- Joins a servo-driven horn in a drone's body to the drive tube of a detachable wing, and is the shaft on which the horn turns.
- Datum: its inner end, on the axis; distances in mm outboard.
- Bearing: 8.00 bore, from 0.2 to 10.7, nylon.
- Horn: a 3.9 square stub, 5 long, is glued into the inner end; its 10 mm hub covers that end.
- Wing tube: 4.0 square, slides in blind from outboard and ends at 5.7.
- Spring strip: 2.8 wide, 0.5 thick, slightly bent. The outer face of its ends lies 2.9 from the axis; its bend, at 12, presses on one flat of the tube with 18 N.
- Torque: 0.09 N m in flight, 0.27 N m with the servo stalled. Turns 20° each way.
- Room: 10.8 across beyond the bearing, out to 21.5.
- Two per aircraft, 600 a year.

A running fit and a square socket have to share an 8 mm bore, which leaves thin walls. At the corners of the spring's keyway only 0.7 mm remains. Aluminium 6061-T6 is about forty times stiffer than printed nylon and turns to a smooth journal.

The journal is 7.96 mm across, for 0.04 mm of play, and 10.9 mm long, so the bearing has 0.2 mm free at each end. Outboard, a 10 mm head forms the shoulder that keeps the part from moving inward. The horn's hub does the same on the other side.

The bore is drilled 4.2 mm, then broached 4.1 mm square. The drill has already cleared the middle of each flat, so the broach cuts only the corners. A 3 mm keyway beside it takes the spring, which presses the tube on the opposite flat. The mouth is countersunk to 6.4 mm, wider than the tube's 5.7 mm diagonal, so the tube finds its way in unseen.

The model, in CadQuery:

```python
"""Coupler. Journal and head, with a broached square for the wing's torque tube and a keyway for the leaf; along Z."""

import cadquery as cq

BEARING_PLAY = 0.04
END_PLAY = 0.2
BEARING_D = 8
BEARING_L = 10.5
COUPLER_D, COUPLER_L, COUPLER_SQUARE, COUPLER_PILOT, COUPLER_MOUTH, COUPLER_CHAMFER = 10, 21, 4.1, 4.2, 6.4, 0.3
KEYWAY_W, KEYWAY_TO = 3, 2.9
JOURNAL_D = BEARING_D - BEARING_PLAY
JOURNAL_L = BEARING_L + 2 * END_PLAY

journal = cq.Workplane("XY").circle(JOURNAL_D / 2).extrude(JOURNAL_L).faces("<Z").edges().chamfer(COUPLER_CHAMFER)
head = (
    cq.Workplane("XY", origin=(0, 0, JOURNAL_L))
    .circle(COUPLER_D / 2)
    .extrude(COUPLER_L - JOURNAL_L)
    .faces("|Z")
    .edges()
    .chamfer(COUPLER_CHAMFER)
)
square = cq.Workplane("XY").rect(COUPLER_SQUARE, COUPLER_SQUARE).extrude(COUPLER_L)
keyway = cq.Workplane("XY").box(KEYWAY_TO, KEYWAY_W, COUPLER_L, centered=(False, True, False))

coupler = (
    journal.union(head)
    .faces(">Z")
    .workplane()
    .cskHole(COUPLER_PILOT, COUPLER_MOUTH, 90)
    .cut(square)
    .cut(keyway)
)

result = coupler
```
